- Keeps dirt and damp out of a caliper's hose port between our leak test and the vehicle line. It is then thrown away.
- Datum: the port's flat sealing face, 20.5 mm across.
- Port: a plain 10.2 mm lead, 1.6 mm deep, then an M10 x 1.25 thread, cut in an 8.8 mm drilling, to 13.7 mm.
- Pushed in and pulled out by hand, without a tool.
- Must stay in through transport and leave no crumbs in the thread.
- Must be easy to spot, so that nobody fits a hose over it.
- Traces of brake fluid.
- 30,000 a year.

Soft LDPE, injection moulded in red: cheap, unharmed by brake fluid, and hard to overlook.

The seal is at the plain lead, not in the thread. The neck is 10.45 mm across, 0.25 mm more than the lead, and closes it all round. Below it, the shank tapers from 9.3 to 8.5 mm. Its nose enters the 8.8 mm drilling freely, and the first thread crests bite into the thicker part and hold the plug.

The plug is a hollow funnel with a closed 1.2 mm end. The hollow lets the neck give as it goes in, and keeps the walls to about 1 to 2 mm so that they cool quickly. The rim flares to 14.3 mm and stands 4.5 mm above the face, which gives fingers something to pull. The mould is gated at that rim, away from the sealing neck.

CAD program (CadQuery, mm):

```python
"""Shipping plug. A hollow funnel; z = 0 lies on the spot face, and its neck is tight in the inlet, whose thread bites into its shank."""

import cadquery as cq

LEAD_D = 10.2
PLUG_D, PLUG_H, PLUG_RIM, PLUG_BORE = 14.3, 4.5, 1.2, 6.5
PLUG_SHANK_D, PLUG_NOSE_D, PLUG_L, PLUG_TIGHT = 9.3, 8.5, 7, 0.25


def outline(corners):
    """A face through corners (u, v) or (u, v, radius)."""
    points = [corner[:2] for corner in corners]
    sketch = cq.Sketch().polygon([*points, points[0]])
    for u, v, *radius in corners:
        if radius:
            sketch.vertices(cq.selectors.NearestToPointSelector((u, v, 0))).fillet(radius[0]).reset()
    return sketch


neck, rim, bore = (LEAD_D + PLUG_TIGHT) / 2, PLUG_D / 2, PLUG_BORE / 2
shank = [(0, -PLUG_L), (PLUG_NOSE_D / 2, -PLUG_L), (PLUG_SHANK_D / 2, -2), (neck, -1.2), (neck, 0, 0.3), (neck + 0.8, 0)]
funnel = [(rim, PLUG_H - PLUG_RIM), (rim - 0.05, PLUG_H, 0.4), (rim - 0.9, PLUG_H), (rim - 1.1, PLUG_H - 0.8, 0.6), (bore + 1, 1.2, 3), (bore, -0.5, 3)]
profile = outline([*shank, *funnel, (bore - 0.2, PLUG_RIM - PLUG_L, 0.6), (0, PLUG_RIM - PLUG_L)])

result = cq.Workplane("XZ").placeSketch(profile).revolve(360, (0, 0, 0), (0, 1, 0))
```
